- One of two runways for a gantry's travelling bridge; it also houses the fixed cables.
- Datum: x = 0 on the centreline, plus inward; y = 0 at the near column.
- Seats: on columns at y = 0 and 5400, each 400 mm long.
- Top, on welded 7.5 mm pads: rails at x = ±80, M6 every 60 from y = -150 to 5550; a rack at x = -33.8, M6 every 125 from y = 12.5 to 5262.5, with a 6 mm pin at y = 4980; end stops, M12 at x = ±22, y = -166 and 5566.
- Cables: ten lines and an earth wire come up at y = 0 and leave downward at y = 2200, through 50 mm grommets.
- Switch flags go on the outer side; cable trays, couplings and earth lugs inside and below.
- Load: 2.9 kN at mid-span; sag under 3 mm.
- 40 a year.

Sag decides the section. A 200 x 150 x 8 tube has 18.8 million mm⁴, so 2.9 kN over 5400 mm bends it 2.4 mm with free ends. A 6 mm wall would give 3.1 mm and miss the limit.

The 200 mm width carries rails 160 mm apart. Being hollow, the tube is also the cable duct, with two 50 mm ports in its underside.

It is stock S235 tube, sawn to 5780 mm. That stops 10 mm short of each seat's outer end and leaves room for a closing plate. Holes are drilled and tapped after welding, in line with the pads, so that the pads' threads run on through the wall, and the rail screws hold over 12 mm.

Two 14 mm drains lie in the underside, 285 mm inward from each column centre and clear of the seats. M5 and M6 threads in the sides and underside take the small fittings.

The part in CadQuery (millimetres):

```python
"""Left beam."""

import math
import cadquery as cq

THIN = 10
SHEET = 2
BAY = 5400
FRAME_WALL = 8
CAP_L = 400
BEAM_W, BEAM_H, BEAM_R = 200, 150, 12
DRAIN_D, DRAIN_X, DRAIN_Y = 14, 68, 285  # under each side beam, toward the bay
SIDE_END = CAP_L / 2 - THIN  # of the tube, beyond the column

GUIDE_25_PITCH = 60  # of the screws in a profile rail, ISO 12090-1
GAUGE = 80  # from the middle of a beam to each rail
TOOTH_PITCH = 20 / 3
PINION_TEETH = 30
RACK_L = 1000
RACK_PITCH = 125
RACK_HOLE_X = -14
RACK_PIN_Y = 30
PINION_R = PINION_TEETH * TOOTH_PITCH / math.tau
PINION_X = 12
PITCH_X = PINION_X - PINION_R

BUFFER_LENGTH = 80
BUFFER_STROKE = 40  # blocks stay on their rails, flags under their switches and chains slack through this
STOP_L = 50
STOP_SCREW_X = 22
STOP_SCREW_Y = -26
STAND_OFF = BUFFER_LENGTH + THIN  # from a stop to the deck that touches its buffer
SLED_Y = 2230
SLED_FRONT = -100
SLED_BACK = 380
X_RAIL_L = 5760
X_RACK_START, X_RACK_L = -50, 5375
X_STOPS = (STOP_L - SIDE_END, BAY + SIDE_END - STOP_L)
X_RANGE = (X_STOPS[0] + STAND_OFF - SLED_Y - SLED_FRONT, X_STOPS[1] - STAND_OFF - SLED_Y - SLED_BACK)
SWITCH_PITCH = 40
OVERRUN = 80
FLAG_L = SWITCH_PITCH + OVERRUN + BUFFER_STROKE + 10
FLAG_SCREW_Y = 60
FLAG_DROPS = (35, 35, 63)

X_CHAIN_HEIGHT = 64  # of the energy chain, outside
X_CHAIN_DROP = 52
TRAY_JOINT = 2
X_TRAY_START = 3020
X_TRAY_L = 1335
X_HANGERS = (190, 1145)
HANGER_SCREW_Y = 18
HANGER_SCREW_Z = 32
PORT_D = 50
X_PORT_AT = 2200
COUPLING_AT = 2500
COUPLING_SCREW_X = 60
BEAM_EARTH_YS = (2640, 2680)
TIGHT = 0.02

# Each side of the beam: its plane, the plane's offset, and the way through the wall
TOP = ("XY", 0, -FRAME_WALL)
BOTTOM = ("XY", -BEAM_H, FRAME_WALL)
LEFT = ("YZ", -BEAM_W / 2, FRAME_WALL)
RIGHT = ("YZ", BEAM_W / 2, -FRAME_WALL)


def both(size):
    return -size, size


def grid(xs, ys):
    return [(x, y) for x in xs for y in ys]


def row(length, pitch):
    """Even steps along a length that is centred on 0, about half a step from each end."""
    count = round(length / pitch)
    return [(k - (count - 1) / 2) * pitch for k in range(count)]


def drill(side, spots, d):
    """The holes of one diameter through one side of the beam."""
    plane, offset, depth = side
    return cq.Workplane(plane).workplane(offset=offset).pushPoints(spots).circle(d / 2).extrude(depth)


width = BEAM_W
height = BEAM_H
wall = FRAME_WALL
radius = BEAM_R
start = -SIDE_END
end = BAY + SIDE_END

rail_spots = grid(both(GAUGE), [BAY / 2 + y for y in row(X_RAIL_L, GUIDE_25_PITCH)])

rack_x = PITCH_X + RACK_HOLE_X
rack_spots = grid([rack_x], [X_RACK_START + X_RACK_L / 2 + y for y in row(X_RACK_L, RACK_PITCH)])
# One pin, in the short rack that ends a run
rack_pin_spots = [(rack_x, X_RACK_START + X_RACK_L - X_RACK_L % RACK_L + RACK_PIN_Y)]

stop_spots = grid(both(STOP_SCREW_X), (X_STOPS[0] + STOP_SCREW_Y, X_STOPS[1] - STOP_SCREW_Y))

# The first flag covers the home switch and the near limit, the second the far limit, that far before the buffer
near_flag = SLED_Y + X_RANGE[0] + OVERRUN - FLAG_L / 2
far_flag = SLED_Y + X_RANGE[1] + SWITCH_PITCH - OVERRUN + FLAG_L / 2
flag_spots = [(y + dy, -drop)
              for y, drop in ((near_flag, FLAG_DROPS[0]), (far_flag, FLAG_DROPS[-1]))
              for dy in both(FLAG_SCREW_Y)]

tray_z = -X_CHAIN_DROP - X_CHAIN_HEIGHT / 2 - SHEET
hanger_spots = [(tray_y + y + dy, tray_z - HANGER_SCREW_Z)
                for tray_y in (X_TRAY_START, X_TRAY_START + X_TRAY_L + TRAY_JOINT)
                for y in X_HANGERS
                for dy in both(HANGER_SCREW_Y)]
earth_spots = grid(BEAM_EARTH_YS, [-BEAM_H / 2])

drain_spots = grid([DRAIN_X], (DRAIN_Y, BAY - DRAIN_Y))
port_spots = grid([0], (0, X_PORT_AT))
coupling_plate_spots = grid(both(COUPLING_SCREW_X), [COUPLING_AT - HANGER_SCREW_Z])

bore = (
    cq.Workplane("XY")
    .box(width - 2 * wall, end - start, height - 2 * wall)
    .edges("|Y").fillet(radius - wall)
)
tube = (
    cq.Workplane("XY")
    .box(width, end - start, height)
    .edges("|Y").fillet(radius)
    .cut(bore)
    .translate((0, (start + end) / 2, -height / 2))
)

result = (
    tube
    .cut(drill(TOP, rail_spots + rack_spots, 6))
    .cut(drill(TOP, rack_pin_spots, 6 - TIGHT))
    .cut(drill(TOP, stop_spots, 12))
    .cut(drill(BOTTOM, drain_spots, DRAIN_D))
    .cut(drill(LEFT, flag_spots, 5))
    .cut(drill(BOTTOM, port_spots, PORT_D))
    .cut(drill(RIGHT, hanger_spots + earth_spots, 6))
    .cut(drill(BOTTOM, coupling_plate_spots, 6))
)
```
